On top of a servo motor, a sensor board reads a magnet on the shaft's end. It needs a cap against dust and knocks, which also holds the board's socket. Datum: motor axis and the motor's top face, which is 80 mm square. A low spigot there, 51.8 mm across and 1.5 mm high, centres the cap, and M3 threads lie at (±17, ±27.5). The board is 44 mm across and reaches 12 mm high with its plug. Its 2 mm cable must lie in one loop above it, so that the cap can be lifted before the plug is drawn. The socket faces -x; it has an 8 mm fine thread, 5.5 mm long, and an 11 mm hexagon. Total height up to 40 mm. The cap must not disturb the magnet's field. 600 a year.

Aluminium leaves the magnet's field alone, and at this volume a cap milled from a block needs no tool. It is anodised clear.

The body is a round pot of 57 mm with a 52 mm bore, so wall and roof are both 2.5 mm. It stands 30.2 mm high. Inside that leaves 27.7 mm, of which the board takes 12 and the cable's loop the rest.

A 2.5 mm round wall can't hold the socket. A flat pad, 22 mm wide, stands out on the -x side with its face 31.5 mm from the axis. The wall there is 5.5 mm, the full length of the socket's thread, and the hexagon seats flat. The socket's centre is 18 mm up, above the board's plug.

A 4 mm flange carries the four M3 screws outside the pot. It is drawn in between the screws, and a 1 mm radius blends it into the wall.

CAD program (CadQuery, mm):

```python
"""Encoder cap. The motor's axis is z, and its top face lies at z = 130."""

import math
import cadquery as cq


def both_sides(*points):
    return [(x, side * y) for x, y in points for side in (1, -1)]


CLEAR = {2: 2.4, 3: 3.4, 4: 4.5, 5: 5.5, 6: 6.6}
MOTOR_TOP = 130
CAP_TOP = 160.2
CAP_D, CAP_BORE, CAP_ROOF, CAP_EDGE, CAP_BLEND, CAP_FLANGE_T, CAP_PAD = 57, 52, 2.5, 2, 1, 4, (-31.5, 11)
CAP_SCREWS = both_sides((17, 27.5), (-17, 27.5))
CAP_SOCKET_Z = 148
CAP_CORNER = 3
CAP_PAD_TOP = 156
CAP_PAD_X = -math.sqrt((CAP_D / 2) ** 2 - CAP_PAD[1] ** 2)
CAP_FLANGE_PLAN = [(29.7, 12.5), (20.3, 23.5), (20.3, 30.8), (-20.3, 30.8), (-20.3, 23.5), (CAP_PAD[0], 13)]
CAP_FLANGE_PLAN += [(x, -y) for x, y in CAP_FLANGE_PLAN[::-1]]
CAP_FLANGE_NECK_Y, CAP_FLANGE_NECK_R = 23.5, 6.5
BOX_WALL = 4
SOCKETS = {"brake": (12, BOX_WALL, 15, 10, 4), "aux": (8, BOX_WALL, 11, 9, 3), "encoder": (8, 5.5, 11, 8.5, 8), "steering": (12, 4.5, 14, 8, 4)}  # fine thread, its length, flats, height, poles


def at_neck(edge):
    return abs(abs(edge.Center().y) - CAP_FLANGE_NECK_Y) < 0.01


base = cq.Workplane("XY", origin=(0, 0, MOTOR_TOP))
foot = MOTOR_TOP + CAP_FLANGE_T

# round cap
body = base.circle(CAP_D / 2).extrude(CAP_TOP - MOTOR_TOP).faces(">Z").edges().fillet(CAP_EDGE)

# flat pad for the socket
pad = (
    base.center(CAP_PAD[0] / 2, 0)
    .rect(-CAP_PAD[0], 2 * CAP_PAD[1])
    .extrude(CAP_PAD_TOP - MOTOR_TOP)
    .edges("|Z and <X")
    .fillet(CAP_CORNER)
)
body = (
    body.union(pad)
    .edges("|Z")
    .filter(lambda e: abs(e.Center().x - CAP_PAD_X) < 0.01)
    .fillet(CAP_CORNER)
)

# flange
flange = (
    cq.Workplane("XY", origin=(0, 0, MOTOR_TOP))
    .polyline(CAP_FLANGE_PLAN)
    .close()
    .extrude(CAP_FLANGE_T)
    .edges("|Z")
    .filter(lambda e: not at_neck(e))
    .fillet(CAP_CORNER)
    .edges("|Z")
    .filter(at_neck)
    .fillet(CAP_FLANGE_NECK_R)
)

# blend between the flange and the round wall
blend_r = CAP_D / 2 + CAP_BLEND
blend_z = foot + CAP_BLEND
blend = (
    cq.Workplane("XZ")
    .moveTo(CAP_BORE / 2, MOTOR_TOP)
    .lineTo(blend_r, MOTOR_TOP)
    .lineTo(blend_r, foot)
    .threePointArc(
        (blend_r - CAP_BLEND * math.sqrt(0.5), blend_z - CAP_BLEND * math.sqrt(0.5)),
        (CAP_D / 2, blend_z),
    )
    .lineTo(CAP_BORE / 2, blend_z)
    .close()
    .revolve(360, (0, 0, 0), (0, 1, 0))
)

# bore, screw holes and socket hole
bore = (
    cq.Workplane("XY", origin=(0, 0, MOTOR_TOP))
    .circle(CAP_BORE / 2)
    .extrude(CAP_TOP - CAP_ROOF - MOTOR_TOP)
)
screws = (
    cq.Workplane("XY", origin=(0, 0, MOTOR_TOP))
    .pushPoints(CAP_SCREWS)
    .circle(CLEAR[3] / 2)
    .extrude(CAP_FLANGE_T)
)
socket = (
    cq.Workplane("YZ", origin=(CAP_PAD[0], 0, CAP_SOCKET_Z))
    .circle(SOCKETS["encoder"][0] / 2)
    .extrude(8)
)

result = body.union(flange).union(blend).cut(bore).cut(screws).cut(socket)
```
